Job: close the side of a rail cart's battery bay, and come off for service in one person's hands, so 20 kg at most.

Datum: y along the cart from its middle, z from the floor, x outward from the cart's middle.

- Fixed side panels end at y = ±577. The deck's underside is at z = 398, its edge at x = 675; nothing may stand out past that edge.
- Two ribs, 12 thick, end at x = 669, centred on y = ±425, with M6 threads at z = 135 and 350.
- Two more plates, 8 thick and centred on y = ±557, also end at x = 669.
- Battery gas reaches the cover between the two ribs and leaves over the top edge: at least 40 cm2 there.
- Keep the lower edge above z = 60.

Expect knocks from shovels and slag. We build 120 a year.

I make it from one piece of 6 mm S235, laser-cut and folded once at each end. At 1,150 x 302 it weighs about 17.8 kg; in 8 mm it would pass 20 kg.

The ends turn in by 60. These returns stiffen only the two ends against knocks; between the ribs the flat 6 mm sheet takes them alone. There 1 kN midway between screws 850 apart, spread over the height of 302, gives 212.5 N m on 1,812 mm3, so 117 N/mm2: half the yield of S235. The sheet gives by about 11 mm and springs back. The returns' inner faces lie at ±569, 8 outside the plates centred on ±557, and the inner bend radius of 8 starts just where those plates end. The seams to the fixed panels are 2 mm.

The top edge stops at z = 392. The 6 mm gap under the deck, over the 838 between the ribs, gives 50 cm2 for the gas.

Four countersunk M6 holes match the ribs at ±425. Sunk heads lie within the 6 mm sheet, so nothing passes the deck's edge. The cover is painted by itself, since it comes off.

The part in build123d (millimetres):

```python
"""Side box, the cover of the battery bay. Drawn on its outer face: here x runs along the cart from its middle, y up from the cover's mid-height (241 above the floor), and z inward from the outer face (the brief's x = 675)."""

from build123d import *

DECK_T = 12
DECK_Z = 410  # top of the steel deck, above the floor
UNDER = DECK_Z - DECK_T
BOX_L, BOX_Z, BOX_T, BOX_R, BOX_RETURN = 1150, 90, 6, 8, 60  # side boxes, the covers of the battery bay
BOX_GAP = 6  # under the deck's edge; 50 cm2 between this cover's ribs, where the battery bay's air leaves
BOX_SCREW_Y = 425
BOX_SCREW_Z = (135, 350)
CLEAR = {4: 4.5, 6: 6.6, 8: 9, 10: 11, 12: 13.5, 16: 17.5}  # clearance holes of ISO 273
SUNK_HEADS = {4: (8.96, 2.5, 1.7), 6: (13.44, 4, 2.5)}  # ISO 10642: head, key, depth of the socket
BOX_H = UNDER - BOX_GAP - BOX_Z
BOX_SCREWS = [(s * BOX_SCREW_Y, z - BOX_Z - BOX_H / 2) for s in (-1, 1) for z in BOX_SCREW_Z]
STAND = (Align.CENTER, Align.MIN)


def channel(width, height, t, r):
    """Section of a sheet bent to a U that stands on y = 0: outside sizes, thickness, inner radius."""
    with BuildSketch(mode=Mode.PRIVATE) as section:
        RectangleRounded(width, 2 * height, r + t, align=STAND)
        with Locations((0, t)):
            RectangleRounded(width - 2 * t, 2 * height, r, align=STAND, mode=Mode.SUBTRACT)
        Rectangle(width, height, align=STAND, mode=Mode.INTERSECT)
    return section.sketch


with BuildPart() as box:
    with BuildSketch(Plane.XZ):
        add(channel(BOX_L, BOX_RETURN, BOX_T, BOX_R))
    extrude(amount=BOX_H / 2, both=True)
    with Locations(*[Location((x, y, 0), (180, 0, 0)) for x, y in BOX_SCREWS]):
        CounterSinkHole(CLEAR[6] / 2, SUNK_HEADS[6][0] / 2, counter_sink_angle=90)

result = box.part
```
